A soft glove ends at the wrist in an elastic cuff. On the palm side, one short length of that cuff must be kept from stretching.

- The cuff is 11 mm wide and 1 mm thick, and follows the rounded wrist.
- Datum: the hand's long axis, X toward the fingers and Y toward the little finger. The place to hold is at X −4, Y −19. The square across the cuff is turned 21° from X there, toward the thumb.
- Hold 8 to 12 mm of the cuff's length.
- Nothing may project past the cuff's edges or stand more than 1.5 mm above it.
- It bears the cuff's own stretch each time the glove is put on, and rubs on table tops.
- 20 a year.

Stretch is stopped most simply by sewing something on that does not stretch. A patch of 1 mm nylon webbing does this and takes rubbing well. It adds 1.05 mm over the cuff, inside the 1.5 mm allowed.

The patch is 9.1 mm wide along the cuff, inside the 8 to 12 mm asked, and runs across its full 11 mm, ending flush with both edges. It is drawn 10 mm wide on the flat through the hand's axis, and its sides lean by 25° to stand square on the sloping cuff: 10 × cos 25° = 9.1 mm. Its sides are turned 21° from the hand's axis, which sets them square to the cuff. Cut parallel to the hand instead, they would cross the band at a slant and hold its two edges at different places.

It is laser-cut flat and curved to the wrist, so that it lies on the cuff without pulling it out of shape when sewn.

The part in CadQuery (millimetres):

```python
"""Cuff keeper."""

import math
import cadquery as cq


def frame(origin, lean, pitch, roll):
    """X runs toward the fingertips, Z out of the palm side, Y toward the little finger."""
    return (
        cq.Location(origin)
        * cq.Location((0, 0, 0), (0, 1, 0), -lean)
        * cq.Location((0, 0, 0), (1, 0, 0), pitch)
        * cq.Location(cq.Plane((0, 0, 0), (0, 0, 1), (0, -1, 0)))
        * cq.Location((0, 0, 0), (1, 0, 0), -roll)
    )


HAND = frame((0, 12, 20), 15, -8, 20)
WEBBING = 1
LAY = 0.05  # between layers that are sewn or bonded
PALM_ROWS = [(-36, -16, 45, -21, 21, 2.3, 0), (-12, -26, 39, -21, 21, 2.4, 0), (8, -44, 34, -20, 22, (3, 2.6), 0), (30, -64, 29, -18, 21, (3.6, 3), 0),
             (50, -77, 22, -17, 17, (3.8, 3.2), 0), (68, -85, 14, -16, 13, (3.8, 3.2), 0), (101, -87, 0, -14, 9, 3, 0)]
PALM_END = 16  # length of the dome
CUFF = cq.Plane((0, -10, 29), normal=(0.08, 0, 1))  # upper edge of the cuff band
CUFF_WIDE = 11
KEEPER = ((0, -10), 10, -21, -0.5)  # place, width and slant at Z 0, on the hand's axis; shift along Y for each mm of Z, on the way up to the cuff at about X -4, Y -19


def section(x, y0, y1, z1, power, mid, slope):
    """The palm half of the outline across X at x: y0 to y1 wide at height mid, up to z1. power: 2 an ellipse, 6 nearly square."""
    y, half, high = (y0 + y1) / 2, (y1 - y0) / 2, z1 - mid
    lean = min(slope * high, 0.6 * half)
    turns = [k * math.pi / 200 for k in range(201)]
    rise = [abs(math.sin(t)) ** (2 / power) if 0 < k < 200 else 0 for k, t in enumerate(turns)]
    fine = [(x, y + (half - lean * r) * math.copysign(abs(math.cos(t)) ** (2 / power), math.cos(t)), mid + high * r) for t, r in zip(turns, rise)]
    run = [0.0]
    for a, b in zip(fine, fine[1:]):
        run.append(run[-1] + math.dist(a, b))
    points = [fine[0]]
    for k in range(1, 12):
        s = run[-1] * k / 12
        i = sum(r <= s for r in run) - 1
        f = (s - run[i]) / (run[i + 1] - run[i])
        points.append(tuple(u + (v - u) * f for u, v in zip(fine[i], fine[i + 1])))
    points.append(fine[-1])
    ways = [cq.Vector(0, -lean, way * high).normalized() * (run[-1] / 12) for way in (1, -1)]
    arch = cq.Edge.makeSpline([cq.Vector(*p) for p in points], tangents=ways, parameters=list(range(13)), scale=False)
    seam = cq.Edge.makeLine(cq.Vector(x, y0, mid), cq.Vector(x, y1, mid))
    return cq.Wire.assembleEdges([arch, seam])


def domed(row, depth):
    """Rows that close an end over depth."""
    x, y0, y1, z0, z1, n, mid = row
    y = (y0 + y1) / 2
    return [(x - depth * (1 - math.sqrt(1 - f * f)), y + (y0 - y) * f, y + (y1 - y) * f, mid + (z0 - mid) * f, mid + (z1 - mid) * f, n, mid)
            for f in (1, 0.99, 0.97, 0.93, 0.87, 0.8, 0.7, 0.6, 0.5, 0.4, 0.3, 0.2, 0.12)]


def even(rows, count):
    """Rows at even steps, on curves that pass through the given ones and never overshoot them."""
    flat = [(*r[:5], *(r[5] if isinstance(r[5], tuple) else (r[5], r[5])), r[6]) for r in rows]
    steps = [math.hypot(b[0] - a[0], max(abs(v - u) for u, v in zip(a[1:5], b[1:5]))) for a, b in zip(flat, flat[1:])]
    rates = [[(v - u) / h for u, v in zip(a, b)] for a, b, h in zip(flat, flat[1:], steps)]
    slopes = [rates[0], *([2 * p * q / (p + q) if p * q > 0 else 0 for p, q in zip(a, b)] for a, b in zip(rates, rates[1:])), rates[-1]]
    out = []
    for i in range(count):
        s, k = i * sum(steps) / (count - 1), 0
        while k < len(steps) - 1 and s > steps[k]:
            s, k = s - steps[k], k + 1
        t, h = s / steps[k], steps[k]
        r = [(1 + 2 * t) * (1 - t) ** 2 * a + t * (1 - t) ** 2 * h * p + t * t * (3 - 2 * t) * b + t * t * (t - 1) * h * q for a, b, p, q in zip(flat[k], flat[k + 1], slopes[k], slopes[k + 1])]
        out.append((*r[:5], (r[5], r[6]), r[7]))
    return out


def body(rows, depth, end, past=0.0):
    """The palm half of a solid along X through rows, depth under their surface (over it, if negative), closed by a dome of length end.
    past: it runs so far beyond its open end and its side seam, to hollow another."""
    near = [(rows[max(k - 1, 0)], rows[min(k + 1, len(rows) - 1)]) for k in range(len(rows))]
    rows = [(r[0], *(r[i] + depth * math.hypot(1, (b[i] - a[i]) / (b[0] - a[0])) * (1 if i % 2 else -1) for i in range(1, 5)), *r[5:]) for r, (a, b) in zip(rows, near)]
    rows = rows[:-1] + domed((rows[-1][0] - depth, *rows[-1][1:]), end - depth)
    rows = even(rows, 24)
    a, b = rows[:2]
    rows[0] = (*(u + (u - v) * past / abs(a[0] - b[0]) for u, v in zip(a[:5], b[:5])), *a[5:])
    return cq.Solid.makeLoft([section(x, y0, y1, z1, n[0], mid - past, 0.03) for x, y0, y1, z0, z1, n, mid in rows])


at, wide, slant, lean = KEEPER
under = -2 * (WEBBING + LAY)
outside = body(PALM_ROWS, under, PALM_END)
inside = body(PALM_ROWS, under + WEBBING, PALM_END, 0.2)

# the height of the cuff band, in the hand's frame
band = (
    cq.Workplane(CUFF)
    .workplane(offset=-CUFF_WIDE)
    .box(300, 300, CUFF_WIDE, centered=(True, True, False))
    .val()
    .moved(HAND.inverse)
)

outline = (
    cq.Workplane("XY", origin=(*at, 0))
    .transformed(rotate=(0, 0, slant))
    .rect(40, wide)
    .val()
)
strip = cq.Solid.extrudeLinear(outline, [], cq.Vector(0, lean, 1) * 40)

keeper = (
    cq.Workplane(obj=strip)
    .intersect(cq.Workplane(obj=band))
    .intersect(cq.Workplane(obj=outside))
    .cut(cq.Workplane(obj=inside))
)

result = keeper
```
